An airtight, easily sliding joint is needed between a pipette's piston and its reamed Ø10.2 mm bore, over strokes of up to 19 mm, several hundred times a day. The piston has a groove of Ø5.8 × 4.5 mm between a Ø7.4 flange on the air side, over which the seal is fitted, and a Ø9.6 shoulder; at assembly piston and seal pass through a spring of Ø11 inside diameter. At the largest volume the spring lifts the piston with only 2.1 N, so the greased seal must drag less than that; it meets ethanol vapour and steam at 121 °C, and 20,000 are needed a year.

Drag decides the form: with 2.1 N to lift the piston, a thin lip that bends is safer than a solid ring squeezed in the bore. The seal is moulded in FKM rubber, which stands the ethanol vapour and the steam. The lip's end is the seal's widest place, so the mould has to part there: the parting line goes round the rim of the end face, 0.25 mm from the edge that seals, and its flash must be trimmed flush.

The lip flares to Ø10.6, 0.2 mm a side over the bore, and still passes the Ø11 spring. A V-shaped recess 3.6 mm deep, open toward the air cushion, separates it from the inner sleeve, so it can bend inward freely. When the pipette dispenses, the pressure in that recess spreads the lip against the bore.

The inside is Ø5.3 on a Ø5.8 groove, a stretch of 0.5 / 5.3 = 9%, which closes the way under the seal. Its 4.5 mm length fills the groove, so it does not shift when the stroke reverses.

The part in OpenSCAD (millimetres):

```openscad
// Piston seal.

$fn = 96;

BORE = 10.2;
SEAL_BORE = 5.8;
SEAL_H = 4.5;
SEAL_LIP_D = BORE + 0.4;

r = SEAL_BORE / 2 - 0.25;
lip = SEAL_LIP_D / 2;
h = SEAL_H / 2;

// Half section of a round piece, from [radius, height] points.
module section(points) {
    polygon(points);
}

module seal() {
    rotate_extrude()
        section([
            [r, -h],
            [r + 0.85, -h],
            [r + 0.9, h - 0.9],
            [lip - 0.85, -h],
            [lip, -h],
            [lip, 0.25 - h],
            [r + 1.6, h],
            [r, h]
        ]);
}

seal();
```
